A camera on a swinging boom watches a robot arm at work. Design the boom's body; a flat lid closes it and carries the camera head. Datum: the swing axis, with x and y in the boom's plane.

- Actuator: its flange seats at z = −70. Its 68 mm body reaches in to z = −97, with four M4 threads on a 78 mm circle at 45°.
- Lid plane: z = −108. M3 screws at (−47,0) (0,47) (0,−47) (88,46) (116,−46) (240,−37) (245,−90) (347,−125) (365,−67) (443,−120).
- Camera tilt axis: (415, −101), on the lid; wires pass there.
- Circuit board, 58 × 42 mm, centred at (190, −46) and turned −19°. Its M3 holes are at (−25, 17) and (25, −17) in its own axes, with 8 mm free beneath.
- All wires inside, from actuator to tip.
- Actuator peak: 34 N m.
- Rain and dust, IP65; low weight, as it loads the arm. 40 a year.

Wires, board and actuator all have to go inside, so the boom is a channel, open toward the lid. It is routed from 6061 plate, 38 mm deep, its back first.

Strength hardly matters. The shank is 59 mm high, and with 3.5 mm walls and a 3 mm back, 34 N m gives 34,000 × 29.5 / 240,000 = 4 MPa. The walls are as thin as I care to mill them 35 mm deep, and 6061 is enough.

The root widens to 104 mm round the actuator, whose body passes through a 68 mm bore in the back. Its M4 screws go in from inside, so no heads are left open to rain. Dry, the joint under its flange misses IP65, so I have a bead of sealant laid all round, outside the screws, before the flange is screwed down. The 88 mm flange leaves (88 − 78 − 4.5) / 2 = 2.75 mm for it beyond the screw holes. The screws are set with medium thread-locker, which closes their threads too if they run right through the flange. The tip is rounded at 39 mm about the tilt axis and leaves room for the wires' turn.

Ten bosses on the walls take the lid's screws, and two bosses on the floor, 8 mm high, carry the board. A step 2 mm wide and 1.4 mm deep round the opening seats a foam gasket; the lid still closes metal on metal.

CAD program (CadQuery, mm):

```python
"""Boom."""

import math
import cadquery as cq

PITCH = {2.5: 0.45, 3: 0.5, 4: 0.7, 5: 0.8, 6: 1, 8: 1.25, 10: 1.5, 12: 1, 16: 1.5, 20: 1}
CLEAR = {2.5: 2.9, 3: 3.4, 4: 4.5, 5: 5.5, 6: 6.6, 8: 9, 10: 11}
LEAD_IN = 0.5
SEAL_WIDE = 2
SEAL_DEEP = 1.4
SKIN = 3
BOOM_END = (415, -101)
BRANCH_SCREWS = [(-25, -17), (25, 17)]
BOARD_BOSS = 8
BOOM_SERVO = {"d": 68, "pcd": 78, "screw": 4}
BOOM_NEAR, BOOM_FAR, BOOM_TIP_R = -70, -108, 39
BOOM_LID_SCREWS = [(-47, 0), (0, 47), (0, -47), (88, 46), (116, -46), (240, -37), (245, -90), (347, -125), (365, -67), (443, -120)]
BOOM_BOARD = (190, -46, -19)


def polar(r, angle, centre=(0, 0)):
    return centre[0] + r * math.cos(math.radians(angle)), centre[1] + r * math.sin(math.radians(angle))


def bolt_circle(pcd, count, start=0, centre=(0, 0)):
    return [polar(pcd / 2, start + 360 * k / count, centre) for k in range(count)]


def moved(points, x, y=0, angle=0):
    """Points turned about the origin, then shifted."""
    return [(*polar(p[1], angle + 90, polar(p[0], angle, (x, y))), *p[2:]) for p in points]


def about_x(half):
    return [*half, *((p[0], -p[1], *p[2:]) for p in half[::-1])]


def hub_end(half):
    """The upper two corners of an eight-sided hub's free end."""
    corner = half * math.tan(math.pi / 8)
    return [(-half, corner), (-corner, half)]


def outline(points, radius):
    """A polygon with rounded corners; a third number is that corner's own radius."""
    corners = []
    for before, here, after in zip([points[-1], *points], points, [*points[1:], points[0]]):
        p, r = cq.Vector(*here[:2]), here[2] if len(here) > 2 else radius
        a, b = (cq.Vector(*before[:2]) - p).normalized(), (cq.Vector(*after[:2]) - p).normalized()
        half = math.acos(max(-1, min(1, a.dot(b)))) / 2
        back = r / math.tan(half)
        arc = (p + a * back, p + (a + b).normalized() * (r / math.sin(half) - r), p + b * back)
        corners.append([(v.x, v.y) for v in arc])
    sketch = cq.Workplane("XY").moveTo(*corners[-1][-1])
    for start, middle, end in corners:
        sketch = sketch.lineTo(*start).threePointArc(middle, end)
    return sketch.close().val()


def room(points, wall, bosses, corner=5.5, boss_d=11):
    """The pocket inside a wall, round its screw bosses, with the corners that a cutter leaves."""
    inner = cq.Workplane("XY").polyline([p[:2] for p in points]).close().val().offset2D(-wall - corner)[0]
    discs = [
        cq.Face.makeFromWires(cq.Wire.makeCircle(boss_d / 2 + corner, cq.Vector(x, y, 0), cq.Vector(0, 0, 1)))
        for x, y in bosses
    ]
    core = cq.Face.makeFromWires(inner).cut(*discs).clean()
    return core.Faces()[0].outerWire().offset2D(corner)[0]


def pad(wire, start, end):
    """Extrudes an outline between two levels."""
    return cq.Workplane(obj=wire).toPending().extrude(end - start).translate((0, 0, start))


def drill(points, z, d, depth):
    """Round cutters from a level; a negative depth goes down."""
    return cq.Workplane("XY", origin=(0, 0, z)).pushPoints(points).circle(d / 2).extrude(depth)


def tap(body, points, z, d, depth):
    """A blind thread, with its core drilled three pitches deeper."""
    return body.cut(drill(points, z, d, depth)).cut(drill(points, z, d - PITCH[d], depth + 3 * PITCH[d]))


BOOM_TIP = moved([(-41, -BOOM_TIP_R, 30), (BOOM_TIP_R, -BOOM_TIP_R, BOOM_TIP_R - 0.1), (BOOM_TIP_R, BOOM_TIP_R, BOOM_TIP_R - 0.1), (-85, BOOM_TIP_R, 20)], *BOOM_END)
BOOM_ROOT = [(139, 3, 20), (90, 52), *about_x(hub_end(52)[::-1]), (117, -52, 20)]
BOOM_ROOM = [*BOOM_ROOT, BOOM_TIP[0], *(polar(BOOM_TIP_R, angle, BOOM_END) for angle in range(-90, 91, 30)), BOOM_TIP[-1]]

boom = pad(outline(BOOM_ROOT + BOOM_TIP, 4), BOOM_FAR, BOOM_NEAR).faces(">Z").edges().chamfer(1.5)

# A room that opens toward -z, with two tapped bosses on its floor for a branch board
floor = BOOM_NEAR - SKIN
feet = moved([(x, -y) for x, y in BRANCH_SCREWS], *BOOM_BOARD)
opening = room(BOOM_ROOM, 3.5, BOOM_LID_SCREWS, 5.5, 9)
boom = boom.cut(pad(opening, BOOM_FAR, floor - BOARD_BOSS))
boom = boom.cut(pad(room(BOOM_ROOM, 3.5, BOOM_LID_SCREWS + feet, 5.5, 9), floor - BOARD_BOSS, floor))
boom = tap(boom, feet, floor - BOARD_BOSS, 3, 7.5)

# The gasket's seat round the opening, and the lid's screws
boom = boom.cut(pad(opening.offset2D(SEAL_WIDE)[0], BOOM_FAR, BOOM_FAR + SEAL_DEEP))
boom = tap(boom, BOOM_LID_SCREWS, BOOM_FAR, 3, 8)

# The actuator's flange is bedded on a bead of sealant, outside its screws
bore_r = BOOM_SERVO["d"] / 2
seat = (
    cq.Workplane("XZ")
    .polyline([
        (0, BOOM_NEAR),
        (bore_r + LEAD_IN, BOOM_NEAR),
        (bore_r, BOOM_NEAR - LEAD_IN),
        (bore_r, BOOM_NEAR - 3),
        (0, BOOM_NEAR - 3),
    ])
    .close()
    .revolve(360, (0, 0, 0), (0, 1, 0))
)
boom = boom.cut(seat)
boom = boom.cut(drill(bolt_circle(BOOM_SERVO["pcd"], 4, 45), BOOM_NEAR, CLEAR[BOOM_SERVO["screw"]], -3))

result = boom
```
